A patient lying back must be able to stop a knee exerciser by pressing one key on its hand controller, and this part passes the finger's press to a push switch that needs 3.5 N. Heights are from the circuit board: the switch's plunger ends at 13 mm, the lid's underside lies at 11.2 mm and its top at 13.6 mm, with a 20.5 mm round hole over the switch, and the board is clear within a 32 mm circle. The key must come back by itself, never rest on the plunger, stay in place when the lid is closed and stand up to disinfectant wipes; 1,500 a year.

One silicone moulding can be button, spring and holder together. The button is 20 mm across, which leaves 0.25 mm round it in the hole, and it stands 1.9 mm proud of the lid so that a finger finds it.

Its 2.1 mm roof hangs 0.4 mm above the plunger, so the switch is free at rest. A skirt, 29 mm wide at the foot, stands on the board and reaches exactly to the lid's underside. The closed lid traps it without any fixing.

Between button and skirt runs a ring of web only 0.6 mm thick and 3 mm wide. It flexes under the finger and lifts the button again. A skirt whose foot was closed all round could trap the air under the key. Over the 0.4 mm gap and some 0.3 mm of switch travel, that air could add about 2 N to the switch's 3.5 N, and then hold the key back as it rises. So the foot has two notches, on opposite sides, each 2 mm wide and 0.5 mm high, and the air passes through them into the case and back. The skirt and button taper slightly to leave the mould.

The model, in FreeCAD:

```python
"""Stop key. A silicone cap over the stop switch; its skirt stands on the board, and a thin web springs it back."""

import FreeCAD as App
import Part
from FreeCAD import Vector

BOARD_T = 1.6
BOX_T = 2.2
LID_H = 9
FILM_T = 0.2
TACT_H = 13
KEY_GAP = 0.4
PANEL_BOARD_Z = LID_H - FILM_T - KEY_GAP - TACT_H - BOARD_T
STOP_D = 20


def turned(*profile):
    """A round piece about z from its half section (radius, z)."""
    points = [Vector(r, 0, z) for r, z in profile]
    face = Part.Face(Part.makePolygon(points + points[:1]))
    return Part.makeSolid(face.revolve(Vector(0, 0, 0), Vector(0, 0, 1), 360))


LID_UNDER = LID_H - FILM_T - BOX_T
KEY_SKIRT, KEY_H, KEY_WEB = LID_UNDER - PANEL_BOARD_Z - BOARD_T, 15.5, 0.6
KEY_OUTSIDE = [(14.5, 0), (14.2, KEY_SKIRT), (STOP_D / 2, KEY_SKIRT), (STOP_D / 2 - 0.1, KEY_H - 0.8), (STOP_D / 2 - 1, KEY_H), (0, KEY_H)]
KEY_INSIDE = [(0, TACT_H + KEY_GAP), (8.2, TACT_H + KEY_GAP), (8.4, KEY_SKIRT - KEY_WEB), (13, KEY_SKIRT - KEY_WEB), (13.3, 0)]
VENT_W, VENT_H = 2, 0.5  # notches in the skirt's foot

key = turned(*KEY_OUTSIDE, *KEY_INSIDE)
key = key.cut(Part.makeBox(30, VENT_W, 2 * VENT_H, Vector(-15, -VENT_W / 2, -VENT_H)))  # cuts both notches, which let the air out and in

result = key
Part.show(result)
```
